The phantom table stands on two rear posts, and its top reaches forward from them. Please do the right one. Heights are from the floor.

It stands on an M10 levelling foot, from 14 mm, and ends under the table top at 950. These meet it:
- a low rear rail from the left and a side rail from the front, both on dowels centred at 100; the side rail spans 40 to 130 and holds a cross nut for an M8 bolt at 62
- a 70 mm square bracket from the front, at 915
- plywood panels 12 mm thick, on the right (screws at 720 and 830) and at the back (two screws at 915)
- an M10 tie to the robot's stand, at the back, at 770.

An operator may lean on the front edge with 500 N, 384 mm ahead of the post's centre, shared by two posts. Thirty a year.

Half of 500 N at 384 mm is 96 N m in this post. A 70 mm square of planed pine has a section modulus of 57,000 mm³, so the stress in its clear length is 1.7 N/mm². It is sawn to 936 mm and drilled in a jig.

The joint with the side rail needs more care than the wood. Leaning turns the post forward about the rail's top edge and opens the joint at the bottom. Dowels alone would be pulled out, so a 9 mm hole at 62 mm takes a bolt through the post into the rail. Its lever is 68 mm and its pull about 1.4 kN.

Each of the three rail joints has two 10 mm dowel holes, 26 mm deep and 28 apart. The holes for the foot's and the tie's threaded inserts are 11.5 mm across and 33 deep. The foot's ends 7 mm short of the bolt's hole. Four 3.5 mm pilots keep the panel screws from splitting the wood.

CAD program (CadQuery, mm):

```python
"""Right table post. It lies along x: x = 0 is its lower end, 14 mm above the floor; y points to the back and z to the left."""

import cadquery as cq

CLEAR = {3: 3.4, 4: 4.5, 5: 5.5, 6: 6.6, 8: 9, 10: 12}

LEG, RAIL_Z = 70, 100  # pine; the middle of the low rails
PLY = 12
TOP_T = 15
FOOT_H = 14
FOOT_STUD = 30
FOOT_INSERT = (13, 20, 11.5)
PEG_D, PEG_L, PEG_PITCH = 10, 50, 28  # beech dowels
WOOD_L = 50
WOOD_PILOT = 3.5
BED_BOLT_Z = 62
DESK_H = 965
DESK_TOP = DESK_H - TOP_T
GUSSET_Z = 680
DESK_ARM_Z = DESK_TOP - LEG / 2
TIE_Z = 770

length = DESK_TOP - FOOT_H
width = LEG
height = LEG

# The faces of the post, each seen from outside
LOWER_END = cq.Workplane(cq.Plane((0, 0, 0), (0, 1, 0), (-1, 0, 0)))
FRONT = cq.Workplane(cq.Plane((0, -width / 2, 0), (1, 0, 0), (0, -1, 0)))
BACK = cq.Workplane(cq.Plane((0, width / 2, 0), (1, 0, 0), (0, 1, 0)))
LEFT = cq.Workplane(cq.Plane((0, 0, height / 2), (1, 0, 0), (0, 0, 1)))
RIGHT = cq.Workplane(cq.Plane((0, 0, -height / 2), (1, 0, 0), (0, 0, -1)))


def drilled(body, face, points, d, depth):
    """Blind holes that end in the drill's point."""
    point = (
        cq.Workplane("XZ")
        .polyline([(0, 0), (d / 2, 0), (d / 2, -depth), (0, -depth - 0.3 * d)])
        .close()
        .revolve(360, (0, 0, 0), (0, 1, 0))
        .val()
    )
    return body.copyWorkplane(face).pushPoints(points).cutEach(lambda loc: point.moved(loc), True)


def peg_pair(z):
    """Two dowels, one over the other, around a height above the floor."""
    return [(z - FOOT_H + rise * PEG_PITCH / 2, 0) for rise in (1, -1)]


wood = cq.Workplane("XY").box(length, width, height, centered=(False, True, True))

# Dowels of the low rails and of the arm under the table top
wood = drilled(wood, LEFT, peg_pair(RAIL_Z), PEG_D, PEG_L / 2 + 1)
wood = drilled(wood, FRONT, peg_pair(RAIL_Z) + peg_pair(DESK_ARM_Z), PEG_D, PEG_L / 2 + 1)

# Pilot holes of the screws that come through the plywood gusset and apron
gusset_screws = [(GUSSET_Z + rise - FOOT_H, 0) for rise in (40, 150)]
apron_screws = [(DESK_ARM_Z - FOOT_H, off) for off in (-18, 18)]
wood = drilled(wood, RIGHT, gusset_screws, WOOD_PILOT, WOOD_L + 2 - PLY)
wood = drilled(wood, BACK, apron_screws, WOOD_PILOT, WOOD_L + 2 - PLY)

# Threaded inserts of the foot and of the tie to the stand
wood = drilled(wood, LOWER_END, [(0, 0)], FOOT_INSERT[2], FOOT_STUD + 3)
wood = drilled(wood, BACK, [(TIE_Z - FOOT_H, 0)], FOOT_INSERT[2], FOOT_STUD + 3)

# Bed bolt, right through the post
wood = wood.copyWorkplane(BACK).pushPoints([(BED_BOLT_Z - FOOT_H, 0)]).hole(CLEAR[8])

result = wood
```
